Design the piston rod of a 12 mm bore air cylinder. Measure from the shoulder that the piston's magnet holder is clamped against; forward is out of the cylinder.

- Behind the shoulder: a holder 3.7 mm long with a 4.1 mm hole, then a piston 6 mm long, tapped M4 right through and tightened to 0.8 N m. Nothing may stand out behind the piston.
- Just ahead of it: a rubber bumper with an inner lip 0.6 mm thick and a 5.1 mm hole.
- The cover's guide bore is 6 mm; retracted, it spans 31.8 to 39.1 mm ahead. Its rod seal is slipped on over the rod's front end.
- Front end: M5 thread, tip at 53.9 mm.
- Push 79 N; end blows 300 N; stroke 30.4 mm.
- Filtered air, dry hall; 5,000 a year.

A sliding rod under a rubber seal must be smooth and free of rust, so I use stainless 303, turned and then ground centreless to 5.94 mm. That leaves 0.06 mm in the guide before any coating on the cover.

The M4 stud is 9.5 mm long and ends 0.2 mm inside the piston. Tightening loads it with about 0.8 / (0.2 × 0.004) = 1,000 N, well above the 300 N blow, at 114 MPa on 8.78 mm². A 5.4 mm neck at the shoulder takes the bumper's lip, and the holder shuts it in.

At the front, a 25° cone rises from the M5 thread to the full diameter and eases the seal on. Two flats, 5 mm across, hold the rod while the piston is tightened. They run out in 30° ramps, which lift the seal's lip instead of cutting it, and stay outside the cover when the rod is in.

CAD program (build123d, mm):

```python
"""Rod 12, drawn from the stud's rear end with +z forward: the shoulder that the brief measures from is at z = 9.5."""

import math
from build123d import *

STROKE = 30  # tolerance 0 to +1
TRAVEL = STROKE + 0.4  # from stop to stop, so that the tolerances never leave the stroke short
ROD_PLAY = 0.06  # on the diameter, off the rod; an anodised cover takes 0.025 of it
PISTON_PLAY = 0.15  # on the diameter, off the piston
SEAT_PLAY = 0.08  # on the diameter, off the cover; anodising takes up to 0.05 of it
HOLDER_PLAY = 0.4  # the magnet holder runs clear of the bore
NICK = 0.1  # broken edges of seating faces and seal grooves
LEAD_ANGLE = 30  # lead-ins that a seal passes, to the axis
ROD_LEAD_ANGLE = 25  # the cone from a rod's thread up to its full diameter, which the rod seal passes
FLOOR = 2  # rear wall of the blind bore
CORD_DEPTH = 0.8
PISTON_SEAL_T = 1.4
SEAL_SIDE_PLAY = 0.2  # a moving seal in its groove
GROOVE_W = PISTON_SEAL_T + SEAL_SIDE_PLAY
REAR_LAND, FRONT_LAND = 1.5, 0.8  # beside the piston seal; the rear one is the rod's second bearing
MAGNET_T = 2  # +-0.1
HUB_PLAY = 0.2  # a magnet on its hub
STUD_SHORT = 0.2  # the stud ends inside the piston


class Big:
    """The 12 mm bore."""

    BORE = 12
    PAYLOAD_KG = 3.4  # 60% of the rated push, with the body bolted down and the load in line with the rod or on a guide of its own
    STOP_JOULES, STOP_STIFFNESS = 0.03, 1500  # the most that a bumper may take, and its N/mm
    # body
    WIDTH, HEIGHT, LENGTH = 17, 28.5, 52
    FOOT = 15.5  # bore axis to the mounting edge
    TOP = HEIGHT - FOOT  # bore axis to the port face
    RECESS = 11
    SLOT_X, SLOT_Y = 9.3, 5.45  # a switch slot in each corner beside the port face
    LAND = 9.8  # width of the port face
    LIP_X = 10.5  # where the broad faces end
    HOLE_D, HOLE_X, AXIAL_PITCH = 4.3, 11, 8  # for M4 bolts
    CROSS_FIRST, CROSS_PITCH = 6, 38.5
    CBORE_D, CBORE_DEPTH = 7.5, 7  # for the heads of ISO 4762 M4
    PORT, PORT_PITCH, PORT_THREAD, PORT_DEPTH = 5, 0.8, 4.7, 5.9  # M5 x 0.8 air ports
    PORT_FRONT, PORT_REAR, PORT_Y = 7.5, 5, 0
    PASSAGE, PASSAGE_BACK = 1.5, 1.2  # the drilling into the bore, set back from the port's middle
    SEAT_D, SEAT_DEPTH = 14, 3.4
    MOUTH = 0.4  # chamfer of the seat
    CORD_SEAT, STEP_DEPTH = 12.6, 9.6  # pilots and seals the cover's plug; the piston seal passes the front drilling here unsqueezed
    BORE_LEAD = (CORD_SEAT - BORE) / 2
    RING_GROOVE, RING_SLOT, RING_EDGE = 14.6, 1.15, 1.2  # the DIN 472 groove of a 14 mm bore, for a V-type ring
    # retaining ring
    RING_T, RING_WIDTH, RING_GAP = 1, 1.9, 3.9  # with inverted lugs it leaves 10.2 clear round the collar on its way in
    RING_ARC, RING_SHIFT = 13.6, 0.5  # its outer edge between back and lugs is an off-centre circle
    RING_LUG, RING_HOLE = 2.6, 1  # length of the lugs, and their plier holes
    RING_PLAY = 0.15  # end play under the ring; anodising takes 0.05 of it
    # cover, from its nose
    COVER_DEPTH = 8.1  # front face to the nose
    FLANGE_D, FLANGE_Z = SEAT_D - SEAT_PLAY, COVER_DEPTH - SEAT_DEPTH
    COVER_FACE = COVER_DEPTH - RING_EDGE - RING_T - RING_PLAY
    COLLAR_D, COLLAR_SUNK, COLLAR_BREAK = 7, 0.8, 0.15  # its top lies below the front face, chamfered inside and out
    COLLAR_ROOT = 0.6  # a cone braces the collar on the cover's face
    COVER_LENGTH = COVER_DEPTH - COLLAR_SUNK
    O_RING, CORD_Z = 10.5, 1.9
    ROD_SEAL_D, ROD_SEAL_Z = 8.6, 2.75
    # rod
    ROD, END, END_PITCH = 6, 5, 0.8  # M5 x 0.8 rod end
    REACH, END_LENGTH = 14, 10.5  # tip from the front face, retracted; tip from the full diameter
    FLATS, FLATS_LENGTH = 5, 3
    STUD, STUD_PITCH = 4, 0.7  # M4 for the piston
    NUT_FLATS, NUT_T = 8, 4  # DIN 934 M5
    # piston, from its rear end
    SPIGOT = 1  # barbed; carries the rear bumper
    TAIL_D, TAIL = 11, 2.1  # relief under the rear port
    TAIL_FLATS = 10  # for the driver that tightens the piston to 0.8 N m
    GROOVE_D = 9
    # magnet and its holder
    MAGNET_D, MAGNET_HOLE = 11, 6
    WASHER_D, WASHER_T, WASHER_FITTED = 10, 1, 0.8  # squeezed 10 to 30% over the magnet's tolerance
    HUB = MAGNET_T + WASHER_FITTED
    # bumpers
    BUMPER_D, BUMPER_T = 9.6, 1.4
    BUMPER_HOLE, BUMPER_LIP, BUMPER_SEAT = 5.1, 0.6, 5.4  # an inner lip, stretched into a neck of the rod or of the spigot
    VENTS, VENT_W, VENT_DEPTH = 4, 1.2, 0.4  # let the air under a seated bumper
    # places along the body, retracted
    PISTON_Z = FLOOR + BUMPER_T - SPIGOT
    COVER_Z = LENGTH - COVER_DEPTH
    SHOULDER_Z = COVER_Z - TRAVEL - BUMPER_T
    LABEL_L, LABEL_W, LABEL_Z = 28, 8.5, 25
    NUT_BACK = 3.4  # the rod's tip stands out of the nut
    ROD_TURN, NUT_TURN, RING_TURN = 65, 0, -100


class Small:
    """The 8 mm bore."""

    BORE = 8
    PAYLOAD_KG = 1.5  # 60% of the rated push, with the body bolted down and the load in line with the rod or on a guide of its own
    STOP_JOULES, STOP_STIFFNESS = 0.009, 40000  # the most that the bare metal stops may take, and the N/mm of rod, stud and holder
    # body
    WIDTH, HEIGHT, LENGTH = 13, 21, 48
    FOOT = 11
    TOP = HEIGHT - FOOT
    RECESS = 8.5
    SLOT_X, SLOT_Y, SLOT_MOUTH = 7.9, 3.4, 3  # one switch slot, open to the port face; its mouth clears the switch's 2.8 rib
    HOLE_D, HOLE_X, AXIAL_PITCH = 3.3, 8, 7  # for M3 bolts
    CROSS_FIRST, CROSS_PITCH = 3, 41.5
    PORT, PORT_PITCH, PORT_THREAD, PORT_DEPTH = 3, 0.5, 3.5, 4.5  # M3 x 0.5 air ports
    PORT_FRONT, PORT_REAR, PORT_Y = 6, 3.5, -3
    PASSAGE, PASSAGE_BACK = 1, 0.7  # the drilling into the bore, set back from the port's middle
    SEAT_D, SEAT_DEPTH = 11, 3  # pilots the boss and seals on its O-ring; the cover is screwed down on its floor
    CORD_SEAT = SEAT_D
    THREAD, THREAD_PITCH = 9.5, 0.5  # M9.5 x 0.5 for the cover; its 9 mm core takes a fitting sleeve round the piston seal
    THREAD_DEPTH, STEP_DEPTH = 7.35, 8.2  # tapped 1.5 pitches past the cover's thread; the core hole
    BORE_LEAD = 0.45
    # cover, from its nose
    COVER_DEPTH = 7.1
    NOSE_D, NOSE = 7, 0.5  # relief under the front port, and the front stop
    VENT_W, VENT_DEPTH = 1.5, 0.4  # a slot across the nose lets the air onto a seated piston
    SHOULDER = COVER_DEPTH - SEAT_DEPTH
    RELIEF_D, RELIEF = 8.8, 2 * THREAD_PITCH  # between thread and shoulder
    BOSS_D, BOSS_H = SEAT_D, 3  # centring boss
    BOSS_FLATS, BOSS_FLATS_LENGTH = 9.5, 2.4
    COVER_LENGTH = COVER_DEPTH + BOSS_H
    O_RING, CORD_Z = 9, SHOULDER + 0.8
    ROD_SEAL_D, ROD_SEAL_Z = 7.6, 7.5
    # rod
    ROD, END, END_PITCH = 5, 4, 0.7  # M4 x 0.7 rod end
    REACH, END_LENGTH = 14.5, 8.5
    FLATS, FLATS_LENGTH = 4, 2.5
    STUD, STUD_PITCH = 3, 0.5  # M3 for the piston; the rod is of cold-drawn bar
    NUT_FLATS, NUT_T = 7, 3.2  # DIN 934 M4
    # piston, from its rear end
    SPIGOT = 0
    TAIL_D, TAIL = 6, 1.3  # relief under the rear port, and the rear stop
    TAIL_FLATS = 4.5  # for the driver that tightens the piston to 0.6 N m
    GROOVE_D = 5
    # magnet and its holder
    MAGNET_D, MAGNET_HOLE = 7, 5
    HUB = MAGNET_T + 0.2  # the hub, longer than the thickest magnet, takes the piston's clamping force
    # places along the body, retracted
    PISTON_Z = FLOOR
    COVER_Z = LENGTH - COVER_DEPTH
    SHOULDER_Z = COVER_Z - TRAVEL
    LABEL_L, LABEL_W, LABEL_Z = 18, 6.6, 25.5
    NUT_BACK = 2.9
    ROD_TURN, NUT_TURN, COVER_TURN = 60, 22, 53
    AT_X, AT_Y, YAW = 47, -41, -8.5  # its rear face on the bore's axis, from the axis of the 12 mm bore


for S in (Big, Small):  # sizes that follow from the above
    S.ROD_D = S.ROD - ROD_PLAY
    S.PISTON_D = S.BORE - PISTON_PLAY
    S.HOLDER_D = S.BORE - HOLDER_PLAY
    S.HUB_D = S.MAGNET_HOLE - HUB_PLAY
    S.PLUG_D = S.CORD_SEAT - SEAT_PLAY
    S.CORD_ROOT = S.CORD_SEAT - 2 * CORD_DEPTH
    S.GROOVE_Z = S.TAIL + REAR_LAND
    S.PISTON_LENGTH = S.GROOVE_Z + GROOVE_W + FRONT_LAND
    S.HOLDER_Z = S.PISTON_Z + S.PISTON_LENGTH
    S.HOLDER_LENGTH = S.SHOULDER_Z - S.HOLDER_Z
    S.ROD_Z = S.PISTON_Z + STUD_SHORT
    S.STUD_LENGTH = S.SHOULDER_Z - S.ROD_Z
    S.ROD_LENGTH = S.LENGTH + S.REACH - S.ROD_Z
    S.NECK = S.ROD_LENGTH - S.END_LENGTH  # where the full diameter ends, from the rod's rear end
    S.AXIAL_HOLES = [(-S.HOLE_X, side * S.AXIAL_PITCH / 2) for side in (-1, 1)]
    S.CROSS_Z = [S.LENGTH - S.CROSS_FIRST, S.LENGTH - S.CROSS_FIRST - S.CROSS_PITCH]
    S.PORT_Z = [S.LENGTH - S.PORT_FRONT, S.PORT_REAR]
    S.PUSH_AREA = math.pi / 4 * S.BORE**2
    S.PULL_AREA = math.pi / 4 * (S.BORE**2 - S.ROD**2)
    S.BLOW = math.sqrt(2000 * S.STOP_JOULES * S.STOP_STIFFNESS)  # N on a stop
UP = (Align.CENTER, Align.CENTER, Align.MIN)


def rims(builder, *circles):
    """The round edges about z with these (diameter, height)."""
    return [e for e in builder.edges().filter_by(GeomType.CIRCLE)
            if any(abs(2 * e.radius - d) < 1e-4 and (e.arc_center - Vector(0, 0, z)).length < 1e-4 for d, z in circles)]


def slope_length(rise, angle=LEAD_ANGLE):
    """The length along the axis of a lead-in that rises so far."""
    return rise / math.tan(math.radians(angle))


def tip_chamfer(pitch):
    """A male thread starts with a chamfer down to its root."""
    return round(0.65 * pitch + 0.04, 1)


def bumper_neck(z):
    """The groove for a bumper's lip, from that height up."""
    with BuildPart() as groove, Locations((0, 0, z)):
        Cylinder(Big.BUMPER_D / 2, Big.BUMPER_LIP, align=UP)
        Hole(Big.BUMPER_SEAT / 2)
    return groove.part


Big.PLACE = Location((0, 0, 0))
Small.PLACE = Pos(Small.AT_X, Small.AT_Y, Small.FOOT) * Rot(0, 0, Small.YAW) * Rot(0, -90, 0)
S = Big

cone = slope_length((S.ROD_D - S.END) / 2, ROD_LEAD_ANGLE)
flat, foot, ramp = S.FLATS / 2, S.NECK - S.FLATS_LENGTH, (S.ROD - S.FLATS) / 2
with BuildPart() as bar:
    Cylinder(S.STUD / 2, S.STUD_LENGTH, align=UP)
    with Locations((0, 0, S.STUD_LENGTH)):
        Cylinder(S.ROD_D / 2, S.NECK - S.STUD_LENGTH, align=UP)
    with Locations((0, 0, S.NECK)):
        Cylinder(S.END / 2, S.END_LENGTH, align=UP)
        Cone(S.ROD_D / 2, S.END / 2, cone, align=UP)  # lead-in for the rod seal
    if S is Big:
        add(bumper_neck(S.STUD_LENGTH), mode=Mode.SUBTRACT)
    else:
        chamfer(rims(bar, (S.ROD_D, S.STUD_LENGTH)), NICK)
    chamfer(rims(bar, (S.STUD, 0)), tip_chamfer(S.STUD_PITCH))
    chamfer(rims(bar, (S.END, S.ROD_LENGTH)), tip_chamfer(S.END_PITCH))
    with BuildSketch(Plane.XZ):  # spanner flats; each runs out in a ramp that lifts the rod seal's lip
        Polygon((flat, foot), (flat + ramp, foot - slope_length(ramp)), (flat + ramp, S.NECK + cone), (flat, S.NECK + cone), align=None)
        mirror(about=Plane.YZ)
    extrude(amount=S.ROD, both=True, mode=Mode.SUBTRACT)

result = bar.part
```
